- Protects a watercraft's painted hull from the wooden support that it rests on.
- The support is 1,553 mm long, 139.7 mm wide and 38.1 mm thick, with its long edges rounded to 3.2 mm. The hull can touch its top and all four edges.
- Two metal seats are screwed to the underside. They reach 54 mm either side of the centre line and must bear on bare wood.
- Half of a craft, 2,225 N, lies on it for weeks. The hull also slides along it as the craft floats on and off.
- Wet and dry by turns, in full sun; it must drain and must not rot.
- Two per hoist, so 1,000 a year.

Spread over the support, the craft presses with only about 0.01 MPa, so wear and water matter more than strength. I choose needle-felt marine carpet in polypropylene, 3 mm thick: it lets water through, doesn't rot and has no loops to catch.

It is cut flat and wrapped round the support, so that its cut edges lie underneath, except at the seams on the four corners. Along the sides it turns 15 mm under. That is enough for a row of staples, and it leaves 109 mm of bare wood between the two laps for seats 108 mm wide.

At the ends no seat is in the way, so the carpet turns 36 mm under, where the sliding hull tugs at it most. These end laps are cut to 103 mm wide and lie between the side laps. Nowhere is the carpet doubled on the underside.

CAD program (CadQuery, mm):

```python
"""Carpet. Needle-felt marine carpet, wrapped round all four edges of the board."""

import cadquery as cq

IN = 25.4
BOARD_L, BOARD_W, BOARD_T, BOARD_R = 1553, 5.5 * IN, 1.5 * IN, 3.2
CARPET_T = 3
CARPET_UNDER = 12


def wrap(plane, span, length):
    """Makes a closed sleeve of carpet round a board section span wide, length long across the plane."""
    section = cq.Workplane(plane, origin=(0, 0, BOARD_T / 2))
    outer = cq.Sketch().rect(span + 2 * CARPET_T, BOARD_T + 2 * CARPET_T).vertices().fillet(BOARD_R + CARPET_T)
    inner = cq.Sketch().rect(span, BOARD_T).vertices().fillet(BOARD_R)
    sleeve = section.placeSketch(outer).extrude(length / 2, both=True)
    return sleeve.cut(section.placeSketch(inner).extrude(length / 2, both=True))


x, drop = BOARD_W / 2 - BOARD_R, BOARD_T - 2 * BOARD_R
tuck = x - CARPET_UNDER - BOARD_R
edge = BOARD_W / 2 + CARPET_T

# Top and long sides, open underneath between the two laps
sides = wrap("XZ", BOARD_W, BOARD_L).cut(
    cq.Workplane("XY").box(2 * (x - CARPET_UNDER), BOARD_L, 4 * CARPET_T)
)

# Ends, with the corners notched at the top and bottom bends
notched = (
    cq.Workplane("XZ")
    .polyline([
        (0, -CARPET_T),
        (tuck, -CARPET_T),
        (tuck, BOARD_R),
        (edge, BOARD_R),
        (edge, BOARD_R + drop),
        (x, BOARD_R + drop),
        (x, BOARD_T + CARPET_T),
        (0, BOARD_T + CARPET_T),
    ])
    .mirrorY()
    .extrude(BOARD_L, both=True)
)
ends = (
    wrap("YZ", BOARD_L + 2 * BOARD_R, 2 * edge)
    .cut(cq.Workplane("XY").box(2 * edge, BOARD_L - 6 * CARPET_UNDER, 4 * CARPET_T))
    .intersect(notched)
)

result = sides.union(ends)
```
